This is the front end of a robot's innermost drive shaft, which is a steel tube of 30 × 1.5 mm. It must join the tube for good and plug onto a splined stub, so that the wrist can be pulled off. Quantity: 1,000 a year.

Measure from the mouth that meets the stub. The stub's splines are involute, module 0.4, 27 teeth, 25°, and lie from 1 to 15 mm inside. The tube begins at 173 mm.

Another shaft surrounds ours. Its bore is 17 mm as far as 108 mm from the mouth, at least 22 as far as 136, and 33 from 146 on. Nothing may touch it.

The shaft turns at up to 3,600 rpm and carries 19 N m at peak, both ways. It must slide by 0.4 mm on the stub as the arm warms up. The splines are greased at assembly.

The 17 mm bore decides the shape. A neck of 15.5 mm leaves 0.75 mm all round, and runs 138 mm back before a cone opens to the tube's 30 mm, where the outer shaft is already wide.

The splines leave a wall of 1.9 mm. Over that ring, 19 N m gives about 40 MPa in torsion, which is low for tempered 42CrMo4. The socket is 15.5 mm long. Its first 1 mm is countersunk, and all 14 mm of the stub's teeth bear behind that. The aluminium arm outgrows the steel shaft, so warmth draws the stub out by 0.4 mm into the countersink, and 13.6 mm still bear. At its other end the socket runs 0.5 mm past the stub's tip, which keeps the tip clear. The pilot hole goes on to 20 mm, as room for the broach's chips.

At the rear a 10 mm spigot centres the tube with 0.3 mm of play, for a laser weld round the tube's edge. A 22 mm hole makes the end hollow under the seam, so that both sides heat more alike. This steel hardens when it cools fast, so it is preheated.

The piece is turned against the tailstock, and the splines are rotary-broached. With a plain mouth the broach has nothing to start in, and the splines' sharp ends can catch on the stub, which they meet out of sight inside the outer shaft. So the pilot hole has a 90° countersink, 1 mm deep. It is 12.2 mm wide, and the splines are 11.8 mm across their roots, so it chamfers their ends over the full height.

The model, in build123d:

```python
"""A6 socket end. The mouth that meets the stub lies at z = 67, and the tube begins at z = 240."""

import math
from collections import namedtuple
from build123d import *

FORE = (1, 0, 0)
LEFT = (0, 1, 0)
UP = (0, 0, 1)
DOWN = (0, 0, -1)
LEAD_IN = 0.8
PITCH = {3: 0.5, 4: 0.7, 5: 0.8, 6: 1, 8: 1.25, 10: 1.5, 12: 1.75, 16: 2, 20: 2.5, 24: 3}
Holes = namedtuple("Holes", "name face spots d depth kind over pitch", defaults=("drill", 0, None))
Seat = namedtuple("Seat", "name face d height cored fit", defaults=(0, False))
PAD_CORNER = 25
Side = namedtuple("Side", "name face length height d")


def facing(origin, normal):
    """The plane at origin that looks along normal."""
    n = Vector(normal).normalized()
    x = Vector(LEFT if abs(n.X) > 0.9 else FORE)
    return Plane(origin, x_dir=x - n * x.dot(n), z_dir=n)


def polar(r, angle, centre=(0, 0)):
    return centre[0] + r * math.cos(math.radians(angle)), centre[1] + r * math.sin(math.radians(angle))


def outline(points, plane=Plane.XY):
    """A polygon; a third number rounds that corner."""
    with BuildSketch(plane) as sketch:
        with BuildLine():
            Polyline(*[p[:2] for p in points], close=True)
        make_face()
        for x, y, radius in (p for p in points if len(p) == 3):
            fillet(sketch.vertices().sort_by_distance((x, y, 0))[0], radius)
    return sketch.sketch


def oblong(length, width, corner, plane=Plane.XY):
    with BuildSketch(plane) as sketch:
        RectangleRounded(length, width, corner)
    return sketch.sketch


def stadium(length, width, plane):
    """length: between the centres of its ends."""
    with BuildSketch(plane) as sketch:
        SlotCenterToCenter(length, width)
    return sketch.sketch


def turned(profile, plane=Plane.XY, mode=Mode.ADD):
    """Revolves a profile of (r, z) about the plane's normal."""
    half = Plane(plane.origin, x_dir=plane.x_dir, z_dir=-plane.y_dir)
    return revolve(outline(profile, half), Axis(plane.origin, plane.z_dir), mode=mode)


def raised(sketch, way, height, draft=0, mode=Mode.ADD):
    """Extrudes a sketch along way; with draft it narrows as it rises."""
    face = sketch.face()
    return extrude(face if face.normal_at().dot(Vector(way)) > 0 else -face, height, taper=draft, mode=mode)


def hole_profile(holes):
    r, top, depth = holes.d / 2, holes.over, holes.depth
    point = math.tan(math.radians(20 if holes.d < 30 else 31))  # carbide drills have a point of 140 degrees, the large twist drills one of 118
    if holes.kind == "flat":
        return [(0, top), (r, top), (r, -depth), (0, -depth)]
    if holes.kind == "drill" or holes.kind == "jig ream" and holes.d < 30:
        return [(0, top), (r, top), (r, -depth), (0, -depth - r * point)]
    core, deep = pilot_hole(holes)
    if holes.kind == "jig ream":
        return [(0, top), (r, top), (r, -depth), (core / 2, -depth), (0, -depth - core / 2 * point)]
    return [(0, top), (r, top), (r, -depth), (core / 2, -depth), (core / 2, -deep), (0, -deep - core / 2 * point)]


def pilot_hole(holes):
    """Size and depth of the drill that goes before a tap or reamer."""
    if holes.kind in ("ream", "jig ream"):
        return round(holes.d - (0.2 if holes.d <= 13 else 0.5), 1), holes.depth + 1
    pitch = holes.pitch or PITCH[holes.d]
    return round(holes.d - pitch + 0.01, 1), holes.depth + 2 * pitch


def machine(*features):
    """Cuts holes, seats, sides and pads out of the part that is being built."""
    for f in features:
        if isinstance(f, Holes):
            tool = turned(hole_profile(f), mode=Mode.PRIVATE)
            with Locations(f.face), Locations(*f.spots):
                add(tool, mode=Mode.SUBTRACT)
        elif isinstance(f, Seat):
            r = f.d / 2
            mouth = [(r, f.height - LEAD_IN), (r + LEAD_IN, f.height)] if f.fit else [(r, f.height)]
            turned([(0, 0), (r, 0), *mouth, (0, f.height)], f.face, Mode.SUBTRACT)
        elif isinstance(f, Side):
            raised(stadium(f.length, f.d, Plane(f.face.offset(f.d / 2).origin, x_dir=f.face.x_dir, z_dir=f.face.y_dir)), f.face.y_dir, f.height, mode=Mode.SUBTRACT)
        else:
            raised(oblong(f.length, f.width, PAD_CORNER, f.face), f.face.z_dir, f.height, mode=Mode.SUBTRACT)


APEX_5, APEX_6 = -245, -165  # where z = 0 lies for this piece and for the stub's shaft, along the arm from the wrist's centre
Turned = namedtuple("Turned", "outside inside grooves inner_grooves", defaults=((), (), ()))
Key = namedtuple("Key", "width height length seat way")
KEYS = {15: Key(5, 5, 16, 3, 2.3), 25: Key(8, 5, 16, 3.1, 2.7), 40: Key(12, 6, 18, 3.9, 3.3), 50: Key(12, 6, 18, 3.9, 3.3)}


def steps(*runs, edge=0.5):
    """A stepped outline from (diameter, from, to), chamfered at both ends; a gap between two runs is a taper, and a negative edge opens a bore."""
    points = [p for d, low, high in runs for p in ((d, low), (d, high))]
    (d0, z0), (d1, z1), e = points[0], points[-1], abs(edge)
    return [(d0 - 2 * edge, z0), (d0, z0 + e), *points[1:-1], (d1, z1 - e), (d1 - 2 * edge, z1)]


def turn(shape):
    """Revolves a turned piece into the part that is being built."""
    inside = shape.inside or [(0, shape.outside[0][1]), (0, shape.outside[-1][1])]
    turned([(d / 2, z) for d, z in [*shape.outside, *inside[::-1]]])
    for d, low, high in shape.grooves:
        turned([(d / 2, low), (d / 2 + 20, low), (d / 2 + 20, high), (d / 2, high)], mode=Mode.SUBTRACT)
    for d, low, high in shape.inner_grooves:
        turned([(0, low), (d / 2, low), (d / 2, high), (0, high)], mode=Mode.SUBTRACT)


PRESSURE_ANGLE = 20


def flank_angle(r, pitch_r, thickness, pressure=PRESSURE_ANGLE):
    """Half the angle, in radians, that an involute tooth takes at radius r."""
    base = pitch_r * math.cos(math.radians(pressure))
    roll = [math.acos(base / max(v, base)) for v in (pitch_r, r)]
    return thickness / (2 * pitch_r) + math.tan(roll[0]) - roll[0] - math.tan(roll[1]) + roll[1]


def flanks(teeth, pitch_r, radii, thickness, pressure):
    """Points along each flank of a wheel, anticlockwise."""
    halves = [math.degrees(flank_angle(r, pitch_r, thickness, pressure)) for r in radii]
    return [[polar(r, 360 * k / teeth + side * half) for r, half in zip(radii, halves)][::-side] for k in range(teeth) for side in (-1, 1)]


def toothed(runs, plane=Plane.XY):
    with BuildSketch(plane) as sketch:
        with BuildLine():
            for run, after in zip(runs, [*runs[1:], runs[0]]):
                (ThreePointArc if len(run) == 3 else Spline)(*run)
                Line(run[-1], after[0])
        make_face()
    return sketch.sketch


Splines = namedtuple("Splines", "module teeth length relief")
A5_SPLINES = Splines(0.5, 47, 17, 8)
A6_SPLINES = Splines(0.4, 27, 14, 8)
SPLINE_ANGLE, SPLINE_PLAY = 25, 0.03
SHAFT_RISES, HUB_RISES = (-1.25, -0.1, 1), (-0.75, 0.2, 1.2)  # a flank's foot, middle and top, in modules above the pitch circle
SplinedEnd = namedtuple("SplinedEnd", "size tip way")  # way: 1 if the shaft ends toward +z


def spline_d(size, rise):
    return round(size.module * (size.teeth + 2 * rise), 3)


def spline_flanks(size, rises, play=0):
    return flanks(size.teeth, spline_d(size, 0) / 2, [spline_d(size, rise) / 2 for rise in rises], math.pi * size.module / 2 - play, SPLINE_ANGLE)


def spline_span(end):
    return sorted((end.tip, end.tip - end.way * end.size.length))


def lathe_part(shape, *features, keyseats=(), splined=(), socket=None):
    """socket: the size of a splined bore, and from where to where it runs."""
    with BuildPart() as part:
        turn(shape)
        machine(*features)
        for seat in keyseats:
            with BuildSketch(Plane.YZ.offset(seat.d / 2 - seat.depth)), Locations((0, seat.z)):
                SlotOverall(KEYS[seat.d].length, KEYS[seat.d].width, rotation=90)
            extrude(amount=KEYS[seat.d].height, mode=Mode.SUBTRACT)
        for end in splined:
            with BuildSketch(Plane.XY.offset(spline_span(end)[0])):
                Circle(spline_d(end.size, 0))
                add(toothed(spline_flanks(end.size, SHAFT_RISES, SPLINE_PLAY)), mode=Mode.SUBTRACT)
            extrude(amount=end.size.length, mode=Mode.SUBTRACT)
        if socket:
            size, low, high = socket
            raised(toothed(spline_flanks(size, HUB_RISES), Plane.XY.offset(low)), UP, high - low, mode=Mode.SUBTRACT)
    return part.part


COUPLING_LENGTH = 84
SPLINE_FLOAT, SOCKET_OD = 0.5, {A5_SPLINES: 30, A6_SPLINES: 15.5}
APEX_GAP = APEX_6 - APEX_5
A6_PLUG_END = SplinedEnd(A6_SPLINES, APEX_GAP + 82, 1)
Tube = namedtuple("Tube", "d wall low high")
A6_TUBE = Tube(30, 1.5, 240, 1040)
END_SPIGOT = 10
END_PLAY = 0.3
END_LAND = 10


def front_end(tube, neck):
    """The outside of a shaft's front end: its neck, a cone up to the tube's size, and the spigot."""
    return steps(neck, (tube.d, tube.low - END_LAND, tube.low), (tube.d - 2 * tube.wall - END_PLAY, tube.low, tube.low + END_SPIGOT))


COUPLING_SOCKET = (A6_SPLINES, COUPLING_LENGTH - A6_SPLINES.length - A6_SPLINES.relief - 1, COUPLING_LENGTH)
COUPLING_PILOT = Holes("Socket pilot", facing((0, 0, COUPLING_LENGTH), UP), [(0, 0)], spline_d(A6_SPLINES, HUB_RISES[0]), COUPLING_LENGTH - COUPLING_SOCKET[1] + 4)
A6_SOCKET = (A6_SPLINES, A6_PLUG_END.tip - APEX_GAP - A6_SPLINES.length - 1, A6_PLUG_END.tip - APEX_GAP + SPLINE_FLOAT)
CUP_D, CUP_DEPTH = 22, 18  # the end is hollow under its seam
SINK_D = 12.2  # a countersink of 90 degrees in the mouth: the broach starts in it, and it leads the splines onto the stub
A6_SOCKET_END = Turned(front_end(A6_TUBE, (SOCKET_OD[A6_SPLINES], A6_SOCKET[1], 205)),
                       [(SINK_D, A6_SOCKET[1]), (0, A6_SOCKET[1] + SINK_D / 2), (0, A6_TUBE.low + END_SPIGOT)])
A6_SOCKET_HOLES = [COUPLING_PILOT._replace(face=facing((0, 0, A6_SOCKET[1]), DOWN), depth=20), Holes("Cup", Plane.XY.offset(A6_TUBE.low + END_SPIGOT), [(0, 0)], CUP_D, CUP_DEPTH)]

result = lathe_part(A6_SOCKET_END, *A6_SOCKET_HOLES, socket=A6_SOCKET)
```
